A 2 mm rubber curtain hangs along the whole width of our sprayer's hood, and something has to press its upper edge evenly against the frame. The frame member is level, 40 mm high, and lies between two side rails 2,736 mm apart inside. From its middle, M5 screws sit at 271, 365, 670, 945 and 1,320 mm to both sides, at half its height. The curtain is 2,730 mm long. It is dragged by leaves all day, wet and dirty, and is changed by hand when torn. There is one curtain in front and one behind, so we need ten of these a year. Between the rear curtain and the frame, the same screws hold 3 mm plastic skirts, which are open from 715 to 900 mm on both sides of the middle.

Ten screws alone would hold the curtain only at their heads, and in the middle they are 542 mm apart; the rubber would sag and tear there. A continuous bar spreads their force, if it is stiff enough.

I use extruded 6063-T6 angle, 25 x 25 x 3 mm. It needs no paint and weighs about 1 kg. One leg lies on the curtain, and its 25 mm stay within the face of the 40 mm frame member, with 7.5 mm to spare above and below. The other leg stands out at the top.

A flat bar of 25 x 3 mm would weigh only 0.55 kg, but it is too limp for the 542 mm in the middle. Its 25 x 3³ / 12 = 56 mm⁴ give 192 x 69,000 x 56 / 542³ = 4.7 N/mm there, so leaves that pull with 5 N would lift it by 1 mm. The angle is over 90 times as stiff in bending: even when it is free to bend sideways as well, it counts for 5,360 mm⁴, which give 192 x 69,000 x 5,360 / 542³ = 446 N/mm, and 5 N bend it by 0.01 mm.

At the skirts' openings the angle alone leaves the rear curtain with nothing behind it for 185 mm, where it hangs from the clamped lengths on both sides. I ask the frame's designer for a 180 mm length of 25 x 3 mm flat bar in each opening, glued to the frame level with the screws. It is as thick as the skirts, so the angle clamps the curtain there too.

It is sawn to 2,730 mm, the curtain's own length, so 3 mm remain at each side rail. Ten holes of 7 mm are drilled on the middle line of the leg on the curtain, at the screws' places; the last ones are 45 mm from the ends. The usual 5.5 mm would be too tight for such a length: 1,320 mm from the middle, the aluminium and the steel frame part by 0.0000115 x 1,320 x 20 = 0.30 mm when both warm or cool by 20 degrees, and such holes leave 0.25 mm. Those of 7 mm leave 1 mm, and the screws' 9.5 mm heads still cover them. The angle's long edges are rounded as bought, and the sawn ends get a 0.3 mm chamfer, as hands meet them when a curtain is changed.

The model, in CadQuery, is the angle alone; the two lengths in the skirts' openings belong to the frame:

```python
"""Clamp strip."""

import cadquery as cq

SIDES = (-1, 1)
EDGE_BREAK = 0.3  # the chamfer on square cuts that a hand meets
FLAT_EDGE_R = 0.5  # of flat bar and angle as they are sold

SKIRT_EDGE = 45
SKIRT_SPANS = {"middle": (-316, 316), "inner": (320, 715), "outer": (900, 1365)}  # the plastic skirts under the rear curtain, whose screws set the places for both curtains
SKIRT_SCREW_X = sorted({s * x for a, b in SKIRT_SPANS.values() for x in (a + SKIRT_EDGE, b - SKIRT_EDGE) for s in SIDES})
CURTAIN_HALF = 1365
STRIP_T = 3
STRIP_W = 25
STRIP_HOLE = 7  # for M5, with room for aluminium to grow and shrink more than the steel frame

# extruded angle; +y is up, and its back at -z lies on the curtain
y, z = STRIP_W / 2, STRIP_T / 2
strip = (
    cq.Workplane("YZ")
    .polyline([(-y, -z), (y, -z), (y, STRIP_W - z), (y - STRIP_T, STRIP_W - z), (y - STRIP_T, z), (-y, z)])
    .close()
    .extrude(2 * CURTAIN_HALF)
    .edges("|X")
    .fillet(FLAT_EDGE_R)
    .faces("<X or >X")
    .edges()
    .chamfer(EDGE_BREAK)
)

holes = (
    cq.Workplane("XY")
    .pushPoints([(CURTAIN_HALF + x, 0) for x in SKIRT_SCREW_X])
    .circle(STRIP_HOLE / 2)
    .extrude(STRIP_T, both=True)
)

result = strip.cut(holes)
```
